A track's side frame slides along a beam and is then clamped to it. This part ties the frame's two plates together, guides the frame under the beam and takes the clamp's nut.

Along its axis, from the frame's outer face inward:
- −6 to 0: a washer, 36 mm bore and 52 mm outside.
- 0 to 8 and 72 to 80: the two plates, with 35.4 mm holes, to be welded.
- 80 to 160: the beam. Its lower face passes 18.2 mm above the axis and must slide freely.
- 160 to 175: a clamping strap with a 25 mm hole. It must press on the beam and on nothing else.
- Then a 4 mm washer and an M24 self-locking nut, 24 mm high, tightened to 150 N m.

When the machine tips over a track's front corner, the beam presses down with 27.6 kN, spread over its width. Muddy surroundings. Make 80 a year.

One stepped stud does all three jobs. I turn it from 41 mm hexagon bar, so the head needs no separate piece, and choose S355 because it is welded into both plates.

The 35 mm shank fits the plates' holes and runs 0.7 mm clear of the beam. With 27.6 kN at 40 mm from the inner plate, it bends at 1,104 N m / 4,209 mm³ = 262 MPa. The nut's pull adds about 32 MPa, still below yield.

Its length matters most. The shank is 164 mm long under the head and stops 2 mm short of the beam's far face, so the strap bears on the beam and not on the shoulder. From there M24 runs to 222 mm, which leaves 13 mm beyond the nut for scatter in the welded frame. A centre hole in the tip supports the long bar in the lathe. The thread is masked when the frame is painted.

The part in CadQuery (millimetres):

```python
"""Tie stud. Welded into both side plates; it stands out under the beam, guides the frame and takes the strap.
The origin lies under the head, 6 mm outside the frame's outer face; inward is -Z."""

from math import cos, pi, tan
import cadquery as cq

FRAME_GAP, PLATE_T = 64, 8
FRAME_A = FRAME_GAP / 2 + PLATE_T
BEAM_W = 80
BEAM_A = -FRAME_A - BEAM_W
TIE_D = 35
TIE_HEAD_AF = 41
TIE_HEAD_H = 12
TIE_THREAD_D = 24
TIE_L = 222
TIE_WASHER = (36, 52, 6)  # DIN 1441
TIE_HEAD_A = FRAME_A + TIE_WASHER[2]
TIE_BODY_L = TIE_HEAD_A - BEAM_A - 2  # ends short of the strap, so that the strap grips the beam
CENTRE_HOLE_D = 6
LEAD_IN = 1


def hexagon(across_flats, height):
    """A head or nut with its corners turned off at 30 degrees."""
    corner, flat = across_flats / 2 / cos(pi / 6) + 0.5, across_flats / 2 - 0.5
    drop = (corner - flat) * tan(pi / 6)
    turned = (
        cq.Workplane("XZ")
        .polyline([(0, 0), (corner, 0), (corner, height - drop), (flat, height), (0, height)])
        .close()
        .revolve(360, (0, 0), (0, 1))
    )
    return cq.Workplane("XY").polygon(6, across_flats / cos(pi / 6)).extrude(height).intersect(turned)


def shoulder_bolt(across_flats, head_h, shank_d, shank_l, thread_d, length):
    """Turned from hexagon bar, with a centre hole in its tip."""
    shank = cq.Workplane("XY").circle(shank_d / 2).extrude(-shank_l).edges("<Z").chamfer(LEAD_IN)
    thread = cq.Workplane("XY").circle(thread_d / 2).extrude(-length).edges("<Z").chamfer(2)
    centre_hole = (
        cq.Workplane("XZ", origin=(0, 0, -length))
        .polyline([(0, 0), (CENTRE_HOLE_D / 2, 0), (0, CENTRE_HOLE_D / 2 / tan(pi / 6))])
        .close()
        .revolve(360, (0, 0), (0, 1))
    )
    return hexagon(across_flats, head_h).union(shank).union(thread).cut(centre_hole)


TIE_STUD = (TIE_HEAD_AF, TIE_HEAD_H, TIE_D, TIE_BODY_L, TIE_THREAD_D, TIE_L)

result = shoulder_bolt(*TIE_STUD)
```
